This part closes a round cleaning robot from above. Datum: floor under the middle, x forward, y left.

- Six screw posts, tops at z 88.5: (80, ±97), (-137, ±81.3), (0, ±128.5).
- A loose lid, radius 164.5, underside z 92.5, covers the deck. Magnets 6 x 3 at (55, ±122) and (-70, ±138), faces at z 91; pegs of 4.8 mm at (10, ±140).
- The dust bin lifts out: x -38 to 28, y ±73, with 2 mm for gaskets at each end. Its tray hangs below on screws at (22, -83.5), (37, 88), (-56, 109), (6.5, -97). The tray's end walls are notched from the top for the bin's air ways, x -30 to 20 on the left and x -30.7 to -4.3 on the right; this part fills the tops of the notches, behind the gaskets.
- Rear side walls end at z 69, radius 175, with a tongue 1.4 thick and 2.5 high.
- Rear charging band: y ±74, z 69 to 89.3.
- The front bumper's inner face, radius 172.3 about x 2, moves back 4 mm.
- Inner walls stand behind the bumper's ends: x -8 to 80 on both sides, radius 164.6 to 167.9, top z 90.4.
- Rocker switch at (55, 94), body 19 x 12.7.
- Camera screws at (148, ±20), seat z 83.
- Button board screws 18 from (100.3, 0), at 60, 180 and 300 degrees, seat z 86. They go up into 5 mm bosses of the button trim, which pass through the deck. Three microphones lie 30.6 from the same middle, at the same angles, and the key's spring, 12 mm wide, stands in the middle.

300,000 a year; at most two slides.

One PC-ABS moulding can hold all these seats in register, so I make deck, rim and rear skirt in one. The deck is 3.6 mm thick, from z 88.5 to 92.1, with ribs 2.2 mm wide below it on both sides.

The screw heads sink to z 89.9, so the lid covers them. The bin's opening is 67.6 x 150 mm: 0.8 mm of play fore and aft, and the 2 mm for gaskets at the ends. It widens upward, so it draws with the deck.

Behind, the skirt has a rebate for the side walls' tongues. In front, the rim shrinks to radius 169.7, so the bumper can come back 4 mm without touching. The skirt is open at both flanks and at the camera, with edges leaning 4 degrees where the mould halves shut. Only the charging band's notch needs a slide.

Two screw recesses, at (-137, ±81.3), reach radius 162.4, and the rim's inner slope starts at radius 162. If they stopped at the deck's face, z 92.1, the slope would overhang each by 0.4 mm and lock in the mould. So these two run on up through the slope, to z 93.6; the lid still covers them.

The model, in CadQuery:

```python
"""Upper shell."""

from math import cos, hypot, radians, sin, tan
import cadquery as cq

WALL = 2.5
DRAFT = 0.6
SLOPE = tan(radians(DRAFT))
SHUT_OFF = 4  # the lean of an edge along which cavity and core shut on each other
PILOT, CLEAR, BOSS = 2.5, 3.2, 6.4  # for thread-forming screws 2.9
R = 175.5
FLOOR = 21
SEAM = 69
BAND_TOP = 89.3
SHOULDER, RIM_TOP, RIM_R, RIB_PITCH = 91, 93.6, 167, 2
DECK_LOW, DECK, DECK_SEAT, MAGNET_Z = 88.5, 92.1, 89.9, 91  # under the lid
BODY_END = -6  # where the rear walls end, behind the bumper
FRONT_RIM_R = 169.7
REAR_HALF = 74
SHELL_RIBS = [((88, 97), (134, 97)), ((104, 84), (104, 129)), ((86, 112), (122, 112)), ((50, 146), (72, 146))]  # on both sides
SKIRT_X = 81  # where the shell's skirts begin, behind the bumper
SHELL_POSTS = [(80, 97), (80, -97), (-137, 81.3), (-137, -81.3)]
TRIM_X = 100.3
MIC_R = 30.6
TRIM_SCREW_R = 18
TRIM_ARMS = (60, 180, 300)
MAGNETS, LID_PEGS = [(55, 122), (55, -122), (-70, 138), (-70, -138)], [(10, 140), (10, -140)]
BUTTON_BOARD_TOP = 86
SWITCH_AT, SWITCH_Z = (55, 94), 87.1
CAMERA_HALF, CAMERA_Z, CAMERA_SCREWS = 30, (72, 84), [(148, 20), (148, -20)]
STOP_Y = 128.5
WELL = (-41.6, 31.6, -77.8, 77.8)
WELL_T = 2.8
WELL_BOSSES = [((22, -83.5), (22, -76.5)), ((37, 88), (30, 88)), ((-56, 109), (-56, 102)), ((6.5, -97), (0, -97))]
FILTER_WINDOW, EMPTYING_WINDOW = (-29, 19, 65, 84), (-28.5, -6.5, 64.5, 81.5)


def polar(r, angle, centre=(0, 0)):
    return centre[0] + r * cos(radians(angle)), centre[1] + r * sin(radians(angle))


def skin(z):
    """The body's radius at a height."""
    return R - (z - FLOOR) * SLOPE


def spun(*profile):
    """A profile (r, z) revolved about z."""
    return cq.Workplane("XZ").polyline(profile).close().revolve(360, (0, 0, 0), (0, 1, 0))


def discs(d, centres, start, end, draft=DRAFT):
    """Round pins drawn from start to end, narrowing on the way."""
    return cq.Workplane("XY", origin=(0, 0, start)).pushPoints(centres).circle(d / 2).extrude(end - start, taper=draft)


def ring(inner, outer, start, end, draft=DRAFT):
    """A ring drawn from start to end, its wall narrowing on the way."""
    lean = abs(end - start) * tan(radians(draft))
    return spun((inner, start), (outer, start), (outer - lean, end), (inner + lean, end))


def block(x0, x1, y0, y1, start, end, draft=DRAFT, r=0, grow=0):
    """A rectangle between its edges, with corners of radius r, grown all round, drawn from start to end and narrowing on the way."""
    if draft < 0:  # drawn back from its wide end
        lean = abs(end - start) * tan(radians(-draft))
        grow += lean
        r = r + lean if r else 0
        start, end = end, start
    sketch = cq.Sketch().rect(abs(x1 - x0) + 2 * grow, abs(y1 - y0) + 2 * grow)
    if r:
        sketch = sketch.vertices().fillet(r)
    centre = ((x0 + x1) / 2, (y0 + y1) / 2, start)
    return cq.Workplane("XY", origin=centre).placeSketch(sketch).extrude(end - start, taper=abs(draft))


def holes(d, centres, start, end):
    """Cored holes with their mouths at start; deep ones are drafted."""
    return discs(d, centres, start, end, DRAFT if abs(end - start) > 3 else 0)


def both(points):
    """Points on the left, then their mirror images on the right."""
    return [(x, s * y) for s in (1, -1) for x, y in points]


TRIM_SCREWS = [polar(TRIM_SCREW_R, a, (TRIM_X, 0)) for a in TRIM_ARMS]
MICROPHONES = [polar(MIC_R, a, (TRIM_X, 0)) for a in TRIM_ARMS]
STOP_POSTS = both([(0, STOP_Y)])


def shell_body():
    """The upper shell's outside: a band with a bevelled rim behind, a smaller rim inside the bumper."""
    body = spun((0, SEAM), (skin(SEAM), SEAM), (skin(SHOULDER), SHOULDER), (RIM_R, RIM_TOP), (RIM_R - 4, RIM_TOP), (RIM_R - 5, DECK), (0, DECK))
    front = block(BODY_END, 2 * R, -2 * R, 2 * R, SEAM, RIM_TOP + 1, -DRAFT)
    return body.cut(ring(FRONT_RIM_R, 2 * R, SEAM, RIM_TOP + 1, -DRAFT).intersect(front))


def band_notch():
    """The opening for the charging band."""
    lean = (BAND_TOP - SEAM + 5) * SLOPE
    return (
        cq.Workplane("YZ", origin=(-R - 1, 0, 0))
        .polyline([(-REAR_HALF - lean, SEAM - 5), (REAR_HALF + lean, SEAM - 5), (REAR_HALF, BAND_TOP), (-REAR_HALF, BAND_TOP)])
        .close()
        .extrude(R + 1 - 150)
        .edges("|X and >Z")
        .fillet(3)
    )


def skirt_gaps():
    """Behind the bumper the shell is open at both flanks and for the camera. The edges lean, and thin the band's ends from inside."""
    top, r = SHOULDER + 0.2, skin(SEAM) - WALL - 0.4
    openings = (
        block(BODY_END - 0.5, SKIRT_X, 140, R, top, SEAM - 1, -SHUT_OFF)
        .mirror("XZ", union=True)
        .union(block(RIM_R - 10, R, -CAMERA_HALF - 1, CAMERA_HALF + 1, top, SEAM - 1, -SHUT_OFF))
    )
    under_rim = spun((0, SEAM), (R, SEAM), (R, BAND_TOP - 0.1), (r + 0.2, BAND_TOP - 0.1), (RIM_R - 0.4, SHOULDER + 0.1), (0, SHOULDER + 0.1))
    return ring(RIM_R - 1.8, r, top, SEAM - 1, -SHUT_OFF).intersect(openings).intersect(under_rim)


FLAP = (25, 22, 1.5)
FLAP_Z = sum(FILTER_WINDOW[2:]) / 2

inner, rim_slope = skin(SEAM) - WALL, (RIM_TOP - SHOULDER) / (skin(SHOULDER) - RIM_R)
hollow = spun((0, SEAM), (inner + 1.4, SEAM), (inner + 1.4, SEAM + 2.7), (inner, SEAM + 2.7), (inner - 0.2, BAND_TOP - 0.1),
              (RIM_R - 0.4, SHOULDER + 0.1), (RIM_R - 2, SHOULDER + 0.1), (RIM_R - 5, DECK_LOW), (0, DECK_LOW))
skirts = ring(RIM_R - 1, R, DECK, SEAM - 1).intersect(
    block(SKIRT_X - 1, R, CAMERA_HALF, R, DECK, SEAM - 1).mirror("XZ", union=True)
)  # behind the bumper
shell = shell_body().cut(hollow.cut(skirts)).cut(skirt_gaps())

# notch for the charging band, and the legs that it is welded to
leg_top, leg_end = BAND_TOP + 1.2, SEAM + 3
legs = block(-R, 0, 22, 34, leg_top, leg_end).union(block(-R, 0, 63, 72, leg_top, leg_end)).mirror("XZ", union=True)
shell = shell.cut(band_notch()).union(ring(inner - 2.2, inner, leg_top, leg_end).intersect(legs))
for (x0, y0), (x1, y1) in SHELL_RIBS:
    shell = shell.union(
        cq.Workplane("XY", origin=(0, 0, SHOULDER + 0.3))
        .pushPoints(both([((x0 + x1) / 2, (y0 + y1) / 2)]))
        .slot2D(hypot(x1 - x0, y1 - y0) + 2.2, 2.2, 90 if x0 == x1 else 0)
        .extrude(DECK_LOW - 8 - (SHOULDER + 0.3), taper=DRAFT)
    )

# openings for the bin and for the power switch
x, y = SWITCH_AT
shell = (
    shell.cut(block(*WELL, DECK_LOW, DECK, -DRAFT, r=4, grow=-WELL_T))
    # lintels behind the bin's gaskets
    .union(block(EMPTYING_WINDOW[0] - 1.8, EMPTYING_WINDOW[1] + 1.8, WELL[2] + 0.4, WELL[2] + WELL_T, DECK_LOW, FLAP_Z + FLAP[1] / 2 + 0.4))
    .union(block(FILTER_WINDOW[0] - 0.8, FILTER_WINDOW[1] + 0.8, WELL[3] - WELL_T, WELL[3] - 0.4, DECK_LOW, FILTER_WINDOW[3] + 0.8))
    .union(block(x - 11.5, x + 11.5, y - 8.5, y + 8.5, DECK_LOW, SWITCH_Z - 2, 0, r=3, grow=2))
    .cut(block(x - 11.5, x + 11.5, y - 8.5, y + 8.5, DECK, SWITCH_Z, r=1))
    .cut(block(x - 9.6, x + 9.6, y - 6.45, y + 6.45, SWITCH_Z - 2, SWITCH_Z, 0))
)

# seats of the lid's magnets and pegs, the button board and the camera
shell = (
    shell.union(discs(10.6, MAGNETS, DECK_LOW, MAGNET_Z - 4.6, 0))
    .cut(holes(6.05, MAGNETS, MAGNET_Z - 3, MAGNET_Z))
    .cut(holes(9.6, MAGNETS, DECK, MAGNET_Z))
    .union(discs(8.6, TRIM_SCREWS, DECK_LOW, BUTTON_BOARD_TOP, 0))
    .cut(holes(5.3, TRIM_SCREWS + LID_PEGS, DECK, BUTTON_BOARD_TOP))
    .cut(holes(3, MICROPHONES, DECK_LOW, DECK))
    .cut(holes(13, [(TRIM_X, 0)], DECK_LOW, DECK))  # for the key's spring
    .union(discs(BOSS, CAMERA_SCREWS, DECK_LOW, CAMERA_Z[1] - 1))
    .cut(holes(PILOT, CAMERA_SCREWS, CAMERA_Z[1] - 1, DECK - 1.1))
)

# screw holes in the deck, with the heads below the lid
sunk = SHELL_POSTS + STOP_POSTS + [centre for centre, _ in WELL_BOSSES]
shell = (
    shell.cut(holes(6.2, sunk, DECK, DECK_SEAT))
    .cut(holes(CLEAR, sunk, DECK_LOW, DECK_SEAT))
    .cut(holes(6.2, SHELL_POSTS[2:], RIM_TOP, DECK))  # the rear heads' recesses run up through the rim's inner slope, so that they draw
)

# fine ribs run fore and aft over the bevel
r0, r1 = RIM_R + 0.3, skin(SHOULDER) - 0.5
z0, z1 = RIM_TOP - 0.3 * rim_slope, SHOULDER + 0.5 * rim_slope
count = int(r0 / RIB_PITCH)
comb = (
    cq.Workplane("XY", origin=(0, 0, SHOULDER - 1))
    .rarray(1, RIB_PITCH, 1, 2 * count + 1)
    .rect(2 * R, 0.9)
    .extrude(RIM_TOP + 2 - (SHOULDER - 1))
)
shell = shell.cut(spun((r0, z0 - 0.25), (r1, z1 - 0.25), (r1 + 0.3, z1 + 1), (r0 - 0.2, z0 + 1)).intersect(comb))

result = shell
```
